- Straight link between a robot arm's elbow and its first wrist joint.
- Datum: the elbow collar's end face is z = 0. The wrist collar's face is at z = 124.9, looking back at it.
- Both collars: bore 55 mm, 8.5 mm deep, with six radial M3 countersunk screws 4 mm behind the face, at 30° and every 60° on. The screws' tips reach radius 22.05 mm. A rubber ring round each collar covers their heads.
- The neighbours are 63 mm across outside, and the joint should look flush.
- Four wires with their plugs pass through; two 4.2 mm cables are strapped outside.
- Bending: 19 N m at work, 60 N m when the elbow's brake slips. The link should add little to the tool's sag.
- Both seams must be splash-proof.
- Yearly need: 3,000.

The link is a plain round tube with two equal ends, so it is turned from thick 6061-T6 tube and needs no mould.

A spigot at each end enters its collar by 8.3 mm, 0.2 mm short of the floor, so the 63 mm rim seats on the collar's face and fixes the length. A straight 44 mm bore leaves the spigots a 5.5 mm wall. That is almost two diameters of thread for the M3 screws, whose tips end flush with the bore and cannot cut the wires. Each spigot has a groove for a 1 mm O-ring, which stops water that enters at the collar's face. The screw holes lie behind it and open into the bore; the rubber ring over the screws' heads keeps water out of them.

Between the flared ends the outside is 54 mm. The weakest section is the groove: 60,000 / 8,060 mm³ = 7 MPa. Under a 19 N m working load the tube bends by only 19,000 × 125 / (69,000 × 233,000) = 0.15 mrad.

The part in FreeCAD (millimetres):

```python
"""Forearm tube."""

import math

import FreeCAD as App
import Part
from FreeCAD import Vector

FOREARM = 213.25
FOREARM_STEP = 93
SLIP = 0.04
CORD_GROOVE = 1.3
CORD_DEEP = 0.8
CORD_LAND = 0.6


class Size:
    def __init__(self, d, seam, port, ring, seam_screws):
        self.d = d  # housing
        self.seam = seam  # origin to the output seam
        self.port = port  # origin to the end of the port
        self.ring = ring  # width of a seam's collar and rings
        self.seam_screws = seam_screws  # count, thread
        self.r = self.d / 2
        self.spigot_r = self.r - 4
        self.socket = self.ring + 1.5
        self.screw_in = self.ring - self.seam_screws[1]


MEDIUM = Size(d=75, seam=46, port=54, ring=7, seam_screws=(8, 3))
SMALL = Size(d=63, seam=44, port=41.35, ring=7, seam_screws=(6, 3))
FORE_TUBE_D = 54
FORE_TUBE_BORE = 44
TUBE_RIM = 2.5
SMALL_FLARE = 5
FLARE_R = 8
ELBOW_BEND = FOREARM_STEP - MEDIUM.seam - MEDIUM.ring
ELBOW_PORT = ELBOW_BEND + SMALL.ring
FORE_TUBE = FOREARM - ELBOW_PORT - SMALL.port


def section_rz(points):
    """A closed face through (r, z) points; a third number rounds that corner."""
    corners = [Vector(p[0], 0, p[1]) for p in points]
    edges = []
    start = last = corners[0]
    for i in range(1, len(points)):
        corner = corners[i]
        if len(points[i]) == 3:
            radius = points[i][2]
            back = (corners[i - 1] - corner).normalize()
            ahead = (corners[i + 1] - corner).normalize()
            half = back.getAngle(ahead) / 2
            reach = radius / math.tan(half)
            middle = corner + (back + ahead).normalize() * (radius / math.sin(half) - radius)
            a, b = corner + back * reach, corner + ahead * reach
            edges.append(Part.LineSegment(last, a).toShape())
            edges.append(Part.Arc(a, middle, b).toShape())
            last = b
        else:
            edges.append(Part.LineSegment(last, corner).toShape())
            last = corner
    edges.append(Part.LineSegment(last, start).toShape())
    return Part.Face(Part.Wire(edges))


def turned(profile):
    """The section between an outside and an inside line, both listed from the bottom up."""
    outside, inside = profile
    return section_rz(outside + inside[::-1])


def spigot_holes(s, seam):
    """A seam's radial screws. The seam's origin is the collar's end, its z points to the spigot's owner."""
    count, thread = s.seam_screws
    hole = Part.makeCylinder(thread / 2, 10, Vector(s.spigot_r - 9, 0, -s.screw_in), Vector(1, 0, 0))
    holes = [hole.rotated(Vector(0, 0, 0), Vector(0, 0, 1), (k + 0.5) * 360 / count) for k in range(count)]
    return [h.transformed(seam.toMatrix()) for h in holes]


def cord_groove(s, seam):
    base = Vector(0, 0, -CORD_LAND - CORD_GROOVE)
    groove = Part.makeCylinder(s.spigot_r, CORD_GROOVE, base).cut(
        Part.makeCylinder(s.spigot_r - CORD_DEEP, CORD_GROOVE, base))
    return groove.transformed(seam.toMatrix())


def tube_end(s, d, flare):
    """Spigot, rim and flare of a tube whose seam is z = 0."""
    spigot, end = s.spigot_r - SLIP / 2, 0.2 - s.socket
    return [(spigot - 0.3, end), (spigot, end + 0.3), (spigot, 0), (s.r, 0), (s.r, TUBE_RIM, 2), (d / 2, TUBE_RIM + flare, FLARE_R)]


def far_end(points, length):
    return [(r, length - z, *rest) for r, z, *rest in points[::-1]]


def forearm_tube_profile():
    end = tube_end(SMALL, FORE_TUBE_D, SMALL_FLARE)
    outside = end + far_end(end, FORE_TUBE)
    return outside, [(FORE_TUBE_BORE / 2, outside[0][1]), (FORE_TUBE_BORE / 2, outside[-1][1])]


def far_seam(length):
    return App.Placement(Vector(0, 0, length), App.Rotation(Vector(1, 0, 0), 180))


def tube(profile, near, far, length):
    part = turned(profile).revolve(Vector(0, 0, 0), Vector(0, 0, 1), 360)
    for s, seam in ((near, App.Placement()), (far, far_seam(length))):
        part = part.cut([*spigot_holes(s, seam), cord_groove(s, seam)])
    return part


def make_forearm_tube():
    return tube(forearm_tube_profile(), SMALL, SMALL, FORE_TUBE)


result = make_forearm_tube()
Part.show(result)
```
